A cast carrier beside each wheel of a field robot needs an outer cover against rain, mud and branches. With z outward from the steering axis and y down from the carrier's top, the casting is 476 mm wide at its back, its flanks reach z 214 and its top shelf z 220. Its sides draw in to 472 mm at z 203, and are bevelled at 45° from there. A cable passes in front, at y 54, out to z 242. Another casting, 474 mm wide and reaching z 235, is bolted on at y 0, and that joint should be shielded.

A smaller cover, 308 mm wide, rides up and down with the wheel: its front is at z 226 and its screw heads at 229.3. It rises behind this cover by up to 148 mm and must stay free below y 250. The casting can be tapped on shelf and back, and the cover must come off for service. Expect -30 to 50 °C. Each robot has four, so 160 a year.

A large, thin shell at 160 a year suits vacuum forming: one simple tool, 6 mm ABS sheet, and a router to trim it. An injection mould of this size wouldn't pay. The tool's foot covers 0.26 m² and its surface is about 0.46 m², so the sheet thins to 6 × 0.26 / 0.46 = 3.4 mm on average, near the 3 mm drawn; a 3 mm sheet would end at 1.7 mm. It is drawn over a male tool, so that the inside keeps its size. The side walls lean by 3° to leave the tool, and outer edges have radii of 8 to 12 mm, so that the sheet doesn't thin out in a corner. The sheet can't follow a sharp inside corner either, and at the sides, where the lower part is 6 mm narrower, there is no room to round one to 8 mm. So the upper part runs into the lower one by a slope of 20° in front and a taper of 15° at the sides. No inside corner turns by more than about 30°, and a sheet that bends there at 8 mm stands only 8 × (1 / cos 15° - 1) = 0.3 mm off the tool.

The front stands in two steps. Down to y 138 it lies at z 258, which leaves 13 mm in front of the cable. From y 190 down it lies at z 239, so the moving cover's screw heads pass 6.7 mm behind it.

A notch 320 mm wide, from y 248 down, gives the moving cover 6 mm on each side. The top edge reaches 16 mm above the joint at y 0 and keeps spray from the front off it. But it stands clear of the upper casting, by 5 mm in front and 7 to 12 mm at the sides, so rain that runs down that casting falls in behind the cover. To stop this, that casting's designer is asked to glue a rubber drip strip round its front and sides, 3 mm above the cover's edge and standing out 20 mm. It drips outside the cover, which still comes off under it.

Four 9 mm holes take M6 screws, two into the shelf's posts and two into the back's. The usual 6.6 mm would be too tight for the cold: the lower two are 380 mm apart, and from 20 to -30 °C ABS shrinks by 380 × 50 × (90 - 22) / 1,000,000 = 1.3 mm more than the aluminium casting, where such holes give 0.6 mm. The sheet could crack at the screws. Holes of 9 mm give 3 mm, across and in height. Even with the cover 1.5 mm out of place, the notch keeps 4.5 mm beside the moving cover and starts above y 250. The sides have less room: at z 203 each clears the carrier by 1.8 mm, and at -30 °C by 1 mm. So the cover must be centred to within 1 mm before its screws are tightened. The posts are only 10 mm across, so each screw has an 18 mm washer on both sides of the sheet, and is 16 mm long. The inner washers, 1.6 mm thick, set the cover that much further out, which only widens the gaps given here. Paint protects the ABS from sunlight.

The part in FreeCAD (millimetres):

```python
"""Carrier cover."""

import math
import FreeCAD as App
import Part
from FreeCAD import Vector

COVER_T, COVER_R = 3, 8  # wall and edge radius of the formed covers
COVER_RIM, COVER_LIP, COVER_HALF, COVER_FRONTS, COVER_STEP = 104, -16, (252, 246), (258, 239), 138
COVER_NOTCH, COVER_KNEE, COVER_TIP, COVER_TIP_Z = (160, 248), 258, 420, 165
COVER_POSTS = ([(-146, 10), (146, 10)], [(-190, 228), (190, 228)])
UP = Vector(0, 0, 1)
LEFT = Vector(0, 1, 0)
RIGHT = Vector(0, -1, 0)
CLEAR = {3: 3.4, 4: 4.5, 5: 5.5, 6: 6.6, 8: 9, 10: 11, 12: 13.5}


def sin(degrees):
    return math.sin(math.radians(degrees))


def cos(degrees):
    return math.cos(math.radians(degrees))


def both(value):
    return (-value, value)


def level(spots, z):
    return [Vector(p[0], p[1], z) for p in spots]


def holed(part, table):
    """The part with every hole of the table."""
    for d, spots, depth in table:
        for p in spots:
            part = part.cut(Part.makeCylinder(d / 2, depth + 2, p - UP * (depth + 1)))
    return part


def block(xs, ys, zs):
    return Part.makeBox(xs[1] - xs[0], ys[1] - ys[0], zs[1] - zs[0], Vector(xs[0], ys[0], zs[0]))


def beyond(point, normal):
    """The room on the side of a plane to which its normal points."""
    room = block(both(2000), both(2000), (0, 2000))
    room.Placement = App.Placement(point, App.Rotation(UP, normal))
    return room


def facet(point, lean, turn=0):
    """A plane through a point. Its normal is turned from +x about z, and leans up from level."""
    return Vector(*point), Vector(cos(lean) * cos(turn), cos(lean) * sin(turn), sin(lean))


def faceted(facets, base, inset=0, radius=COVER_R):
    """A body that stands on z = base, cut by facets and their mirror images in x, with rounded edges."""
    part = block(both(700), both(700), (base, 700))
    for point, normal in facets:
        for side in (1, -1) if abs(normal.x) > 1e-6 else (1,):
            n = Vector(side * normal.x, normal.y, normal.z)
            part = part.cut(beyond(Vector(side * point.x, point.y, point.z) - n * inset, n))
    return part.makeFillet(radius - inset, [e for e in part.Edges if e.CenterOfMass.z > base + 0.01])


def pad(xs, ys, zs, corner):
    """A block with rounded upright edges."""
    part = block(xs, ys, zs)
    return part.makeFillet(corner, [e for e in part.Edges if e.BoundBox.ZLength > 1])


CARRIER_COVER_HOLES = [(CLEAR[8], level(spots, z), COVER_T) for spots, z in zip(COVER_POSTS, COVER_FRONTS)]  # wide for their M6 screws, as the sheet shrinks more than the casting


def carrier_cover_form(inset, base):
    """The upper part slopes and tapers into the lower one, so that the sheet can follow the inside corners."""
    (upper_half, lower_half), (upper, lower) = COVER_HALF, COVER_FRONTS
    upper_part = faceted([facet((0, 0, upper), 90), facet((upper_half, 0, COVER_RIM), 3), facet((207, 0, upper), 45), facet((0, -2, upper), 45, -90),
                          facet((0, COVER_LIP - 28, upper - 40), 12, -90), facet((0, COVER_STEP, upper), 70, 90), facet((upper_half, COVER_STEP, COVER_RIM), 3, 15),
                          facet((0, COVER_KNEE, lower), 3, 90)], base, inset)  # the last one ends it inside the lower part
    lower_part = faceted([facet((0, 0, lower), 90), facet((lower_half, 0, COVER_RIM), 3), facet((206, 0, upper), 45), facet((lower_half, COVER_KNEE, COVER_RIM), 3, 11.5),
                          facet((0, COVER_KNEE, lower), 79, 90), facet((0, COVER_STEP - 40, lower), 3, -90), facet((0, COVER_TIP + 22, lower - 35), 12, 90)], base, inset, COVER_R + 4)
    return upper_part.fuse(lower_part).removeSplitter()


def cover_notch(z):
    return pad(both(COVER_NOTCH[0]), (COVER_NOTCH[1], COVER_TIP + 14), (z, z + COVER_FRONTS[0]), 7)


part = carrier_cover_form(0, COVER_RIM)
part = part.cut(carrier_cover_form(COVER_T, COVER_RIM - 5))
part = part.common(beyond(Vector(0, COVER_LIP, 0), LEFT))
part = part.common(beyond(Vector(0, COVER_TIP, 0), RIGHT))
part = part.common(beyond(Vector(0, COVER_KNEE, COVER_RIM), Vector(0, COVER_RIM - COVER_TIP_Z, COVER_TIP - COVER_KNEE)))
part = part.cut(cover_notch(COVER_RIM))

result = holed(part, CARRIER_COVER_HOLES)
Part.show(result)
```
